A small brush at the front corner of a cleaning robot sweeps dirt out of room corners. Design the hub that holds its bristles. Heights are above the floor, radii from the shaft.

- Shaft: a hexagon 5 mm across flats, pointing down, from 21 to 16.6 mm. The arm above it ends at 21.3 mm.
- The robot's belly is 21.5 mm high out to a radius of 13 mm, and slopes down to 10 mm at 46 mm.
- Two bought nylon tufts, 3.4 mm thick, 47 and 39 mm long, each held in the last 3 mm by a driven wire anchor.
- The longer one must sweep to a 60 mm radius, the shorter one inside it. Both must press on the floor.
- 225 rpm anticlockwise from above; 25 mN m, 70 at a jam.
- It strikes furniture legs many times a day. The user pulls it off by hand.
- 300,000 a year.

Since it keeps hitting furniture, the hub and its two prongs are one piece of TPU, which bends and comes back.

The disc is 22 mm across and 6 mm high. Its hexagonal socket is 0.3 mm under the shaft's size, so the rubbery wall grips without a screw and still lets go to a pull. A ring-shaped recess round the socket keeps the walls even.

The prongs are 5.8 mm thick and curve down and outward, the long one to a 25 mm radius and 6 mm height, the short one to 17 and 9 mm. Their tufts dip by 12° and 19°. Left free, the tips would lie 6 − 44 sin 12° = −3 mm, and about as low for the short one, so the floor bends them and they press. Both lean back from the direction of turning, and sweep to about 63 and 44 mm.

The mould parts at the disc's rim and follows the prongs. The 3.3 mm tuft holes are drilled on the tufting machine.

CAD program (FreeCAD, mm):

```python
"""Brush hub."""

import math
import FreeCAD as App
import Part
from FreeCAD import Vector

DRAFT = 0.6


def polar(radius, angle):
    return radius * math.cos(math.radians(angle)), radius * math.sin(math.radians(angle))


BRUSH_HUB_D = 22
BRUSH_HUB_Z = (15, 21)
BRUSH_HEX = 5
PRONGS = [[(2, -5, 17.4), (-6, -12.8, 13.3), (-22, -12.8, 6)], [(-2, -3, 17.2), (-7, -8, 13.4), (-15, -7.8, 9.2)]]
TUFT_HOLE = (3.3, 3)
TUFT_DIPS = (12, 19)
TUFT_WAYS = [Vector(*polar(1, heading), -math.tan(math.radians(dip))) for heading, dip in zip((166, 145), TUFT_DIPS)]


def hexagon(flats, z):
    corners = [Vector(*polar(flats / math.sqrt(3), 60 * k), z) for k in range(6)]
    return Part.makePolygon(corners + corners[:1])


def prong(k):
    points = [Vector(*p) for p in PRONGS[k]]
    start = points[1] - points[0]
    path = Part.BSplineCurve()
    path.interpolate(Points=points, InitialTangent=start, FinalTangent=TUFT_WAYS[k])
    profile = Part.Wire([Part.Circle(points[0], start, 2.9).toShape()])
    return Part.Wire([path.toShape()]).makePipeShell([profile], True, False)


def ring_pocket(z0, z1, draft):
    """A ring from z0 down to z1 that narrows toward z1."""
    depth = z0 - z1
    inset = depth * math.tan(math.radians(draft))
    top, down = Vector(0, 0, z0), Vector(0, 0, -1)
    r_out, r_in = BRUSH_HUB_D / 2 - 2, 9 / 2
    outer = Part.makeCone(r_out, r_out - inset, depth, top, down)
    inner = Part.makeCone(r_in, r_in + inset, depth, top, down)
    return outer.cut(inner)


def hex_pocket(z0, z1):
    flats = BRUSH_HEX - 0.3
    inset = (z0 - z1) * math.tan(math.radians(DRAFT))
    return Part.makeLoft([hexagon(flats, z0), hexagon(flats - 2 * inset, z1)], True, True)


def tuft_hole(k):
    d, depth = TUFT_HOLE
    profile = Part.makePolygon([
        Vector(0, 0, -depth - 0.3 * d),
        Vector(d / 2, 0, -depth),
        Vector(d / 2, 0, 1),
        Vector(0, 0, 1),
        Vector(0, 0, -depth - 0.3 * d),
    ])
    hole = Part.Face(profile).revolve(Vector(0, 0, 0), Vector(0, 0, 1), 360)
    place = App.Placement(Vector(*PRONGS[k][2]), App.Rotation(Vector(0, 0, 1), TUFT_WAYS[k]))
    return hole.transformed(place.toMatrix())


def moulded_brush_hub():
    (z0, z1), r = BRUSH_HUB_Z, BRUSH_HUB_D / 2
    hub = Part.makeCone(r - 0.2, r, z1 - z0, Vector(0, 0, z0))
    hub = hub.makeFillet(4.5, [e for e in hub.Edges if e.BoundBox.ZMax < z0 + 0.1])
    for k in range(len(PRONGS)):
        hub = hub.fuse(prong(k)).removeSplitter()
    hub = hub.cut(ring_pocket(z1, z0 + 2.5, 2))
    return hub.cut(hex_pocket(z1, z0 + 1.5))


hub = moulded_brush_hub()
for k in range(2):
    hub = hub.cut(tuft_hole(k))

result = hub.removeSplitter()
Part.show(result)
```
